Beside a machine's table, a steel shelf 6 mm thick and 445 mm deep, front to back, carries the operator's console. It reaches 480 mm out from the machine's side and runs on 70 mm over the table, where four M6 screws, 58 mm in from that side, hold it down. Two equal ribs under it must keep it from sagging or springing when someone presses a button.

Datum: the shelf's underside at its outer edge.

- The ribs run straight inward, centred 9 mm from the shelf's front and rear edges.
- At 480 mm they meet the machine's upright steel side. It is flat to 10 mm below the datum and from 17.5 to 52.5 mm, with a rounded groove between, and ends at 60 mm.
- Load: 25 kg, centred 277 mm out from the machine's side and shared equally by both ribs.
- The shelf's outer edge may drop 0.5 mm at most under this load.
- People pass close to the outer end.
- Clean room, 22 °C. 24 a year.

Stiffness decides this part. The bare shelf has a second moment of 445 × 6³ / 12 = 8,010 mm⁴ and would drop about 2 mm at its outer edge. Two ribs, 6 mm thick and 56 mm deep, add 2 × 6 × 56³ / 12 = 175,600 mm⁴, some 22 times as much.

Stress is low. Each rib takes 123 N at 277 mm, or 34,000 N·mm, and at the root 34,000 / (6 × 56² / 6) = 11 N/mm².

The inner end is a square edge that bears on the machine's side. At 56 mm deep it covers both flats and still ends above the side's lower edge at 60 mm. The moment falls toward the outer end, so the depth tapers to 22 mm there over 340 mm. The lower outer corner is rounded to 4 mm for people passing.

It is a flat S235 blank, laser cut with no bends and welded under the shelf.

CAD program (FreeCAD, mm):

```python
"""Shelf gusset."""

import FreeCAD as App
import Part
from FreeCAD import Vector

BASE_W = 950
SHELF_X = (-955, -405)
SHELF_T = 6
GUSSET_L, GUSSET_TAPER, GUSSET_DEPTH = -BASE_W / 2 - SHELF_X[0], 340, (22, 56)

tip, root = GUSSET_DEPTH
corners = [(0, 0), (0, -tip), (GUSSET_TAPER, -root), (GUSSET_L, -root), (GUSSET_L, 0), (0, 0)]
outline = Part.makePolygon([Vector(x, y, 0) for x, y in corners])
gusset = Part.Face(outline).extrude(Vector(0, 0, SHELF_T))

tip_middle = Vector(0, -tip, SHELF_T / 2)
tip_edges = [e for e in gusset.Edges if e.CenterOfMass.distanceToPoint(tip_middle) < 0.001]
gusset = gusset.makeFillet(4, tip_edges)

result = gusset
Part.show(result)
```
